Three sheathed 2 mm leads run along a robot's upper arm, turn upward and enter a hollow elbow shaft with an 8 mm lined bore, which turns 85° each way from the middle; they must not touch the shaft's end or the nut and 26 mm ring magnet that turn with it. Taking the centre of the shaft's lower end as datum, the fixed arm has two posts with M2 threads, 17 mm toward the shoulder and 12.2 mm to each side, ending 0.6 mm below the datum. A cover plate closes the space 4.7 mm below the datum, the leads arrive from the shoulder's side, and 20,000 of these guards are needed a year.

Only 4.7 mm is free under the shaft, and the leads need 2 mm of it, so the guard is a flat plate 1.2 mm thick. It is 30 mm wide and runs 15 mm past the axis, which covers the 26 mm magnet. It stands still, so the leads under it rub on nothing that turns.

Its 8 mm mouth matches the shaft's liner. The lower edge of the mouth is rounded to 1 mm, because the leads bend up round it at every move.

Four fins, 10 mm before the axis, form a comb with 1.8 mm gaps. Each sheath is squeezed by 0.2 mm and can't creep as the elbow twists it. The fins end 0.4 mm above the cover plate, which shuts the leads in.

Nylon is tough and slides well on the sheaths. The part lies wholly in one half of the mould, so no parting line crosses the mouth.

The part in FreeCAD (millimetres):

```python
"""Lead guard. It stands still under the elbow's shaft, nut and magnet: the leads are held in its comb, and bend up round its own rounded mouth.
x runs from the shoulder's axis to the elbow's; the datum, the centre of the shaft's lower end, lies at (255, 0, 95.7), and z points up"""

import math
import FreeCAD as App
import Part
from FreeCAD import Vector

DRAFT = 1.0
SMALL_CLEAR = 2.4
UPPER_ARM = 255
BEAM_W = 30
GUARD_LOW, GUARD_T, GUARD_START, GUARD_MOUTH = 93.9, 1.2, 234.5, 8  # the guard under the elbow's turning end
GUARD_SCREWS, COMB_X, COMB_FIN, COMB_PITCH = [(238, -12.2), (238, 12.2)], 245, (4, 0.8, 2.5), 2.6  # its comb squeezes each sheath by 0.2


def outline(x1, x2, y1, y2, r1, r2, z):
    """A rectangle at height z, its corners rounded by r1 at x1 and by r2 at x2."""
    corners = [  # centre, radius and first angle of each arc
        (x1 + r1, y1 + r1, r1, 180),
        (x2 - r2, y1 + r2, r2, 270),
        (x2 - r2, y2 - r2, r2, 0),
        (x1 + r1, y2 - r1, r1, 90),
    ]
    runs = []
    for cx, cy, r, start in corners:
        angles = [math.radians(start + turn) for turn in (0, 45, 90)]
        runs.append([Vector(cx + r * math.cos(a), cy + r * math.sin(a), z) for a in angles])
    edges = []
    for run, following in zip(runs, runs[1:] + runs[:1]):
        edges.append(Part.Arc(*run).toShape())
        edges.append(Part.LineSegment(run[-1], following[0]).toShape())
    return Part.Wire(edges)


def pad(x1, x2, y1, y2, r1, r2, z, depth, draft):
    """A rounded rectangle extruded down from z; it narrows by the draft."""
    inset = depth * math.tan(math.radians(draft))
    near = outline(x1, x2, y1, y2, r1, r2, z)
    far = outline(x1 + inset, x2 - inset, y1 + inset, y2 - inset, r1 - inset, r2 - inset, z - depth)
    return Part.makeLoft([near, far], True, True)


GUARD_TOP = GUARD_LOW + GUARD_T

y, end, (length, fin, depth) = BEAM_W / 2, UPPER_ARM + BEAM_W / 2, COMB_FIN

guard = pad(GUARD_START, end, -y, y, 3, y - 1, GUARD_TOP, GUARD_T, DRAFT)
guard = guard.cut(Part.makeCylinder(GUARD_MOUTH / 2, GUARD_T, Vector(UPPER_ARM, 0, GUARD_LOW)))

# the mouth's lower edge
mouth = [
    e for e in guard.Edges
    if isinstance(e.Curve, Part.Circle)
    and abs(e.Curve.Radius - GUARD_MOUTH / 2) < 1e-4
    and abs(e.Curve.Center.z - GUARD_LOW) < 1e-4
]
guard = guard.makeFillet(1, mouth)

fins = []
for k in range(4):
    fin_y = (k - 1.5) * COMB_PITCH
    fins.append(pad(COMB_X - length / 2, COMB_X + length / 2, fin_y - fin / 2, fin_y + fin / 2, 0.3, 0.3, GUARD_LOW, depth, 0.5))
guard = guard.multiFuse(fins).removeSplitter()

for sx, sy in GUARD_SCREWS:
    guard = guard.cut(Part.makeCylinder(SMALL_CLEAR / 2, GUARD_T, Vector(sx, sy, GUARD_LOW)))

result = guard
Part.show(result)
```
